Seal the joint between the cast base and lid of a motor's terminal box.

- Datum: the middle of the box. Its rim is 84.5 × 55.5 outside with 5.25 corners, and the wall is 3.8 thick.
- M4 screws stand at ±37, ±22.5, each in a round post of 3.8 radius that bulges into the box.
- The lid stops on four metal corner pads. Each pad covers the rim outside a 45° line through its screw's centre. Between the pads the joint is 1.2 high.
- Coolant and oil jets outside; metal at 100 °C or a little over.
- The lid comes off at every motor swap, and the seal should stay in one piece.
- 5,000 a year.

Water that follows a screw thread must still be outside the seal, so the ring has to pass on the inner side of every screw. From the screw's centre to the inside of the box is 3.8 mm, which leaves 1.8 mm of post beside the thread. The edge steps in 2.2 mm from the screw's centre, clear of the 2 mm thread radius, and about 1.5 mm of rubber remains at the narrowest; along the sides it covers the full 3.8 mm wall.

Sheet 1.5 thick in a 1.2 joint is squeezed 20%, and the metal pads keep it there. Its edge stays 0.2 clear of the pads so that no rubber is trapped under them.

FKM stands both the oil and the 100 °C. The shape is flat, so a steel-rule die cuts it from sheet; a moulding tool would add nothing.

The model, in CadQuery:

```python
"""Lid gasket."""

import math
import cadquery as cq

GASKET = 1.5
LID_SCREW_X, LID_SCREW_Y, BOX_CORNER = 37, 22.5, 5.25
BOX_L, BOX_W = 2 * (LID_SCREW_X + BOX_CORNER), 2 * (LID_SCREW_Y + BOX_CORNER)
BOX_WALL = 3.8
BOX_POST = 3.8
PAD_LINE = LID_SCREW_X + LID_SCREW_Y  # the pads end on diagonals through the screws


def outline(points, height):
    """A plate through corners (u, v) or (u, v, radius)."""
    plate = cq.Workplane("XY").polyline([p[:2] for p in points]).close().extrude(height)
    for p in points:
        if len(p) > 2:
            corner = cq.selectors.NearestToPointSelector((p[0], p[1], height / 2))
            plate = plate.edges(corner).fillet(p[2])
    return plate


def both_sides(half):
    """Corners above the u axis, and their mirror image below it."""
    return half + [(p[0], -p[1], *p[2:]) for p in half[::-1]]


def four_ways(quarter):
    return both_sides(quarter + [(-p[0], *p[1:]) for p in quarter[::-1]])


def tub_corners(inset=0):
    """The inside of the box base, which steps round the four screw posts."""
    x, y, post = BOX_L / 2 - BOX_WALL - inset, BOX_W / 2 - BOX_WALL - inset, BOX_POST + inset
    return four_ways([(x, LID_SCREW_Y - post, 1.2), (LID_SCREW_X - post, LID_SCREW_Y - post, BOX_POST), (LID_SCREW_X - post, y, 1.2)])


def beside_screw(along, inward, *radius):
    """A corner by a lid screw: along the pad's edge, and in from it."""
    return (LID_SCREW_X + (along - inward) / math.sqrt(2), LID_SCREW_Y - (along + inward) / math.sqrt(2), *radius)


LID_GASKET_EDGE = four_ways([(BOX_L / 2, PAD_LINE - 0.3 - BOX_L / 2, 0.5), beside_screw(2.2, 0.2), beside_screw(2.2, 2.2, 1.9), beside_screw(-2.2, 2.2, 1.9), beside_screw(-2.2, 0.2),
                             (PAD_LINE - 0.3 - BOX_W / 2, BOX_W / 2, 0.5)])

gasket = outline(LID_GASKET_EDGE, GASKET).cut(outline(tub_corners(), GASKET))

result = gasket
```
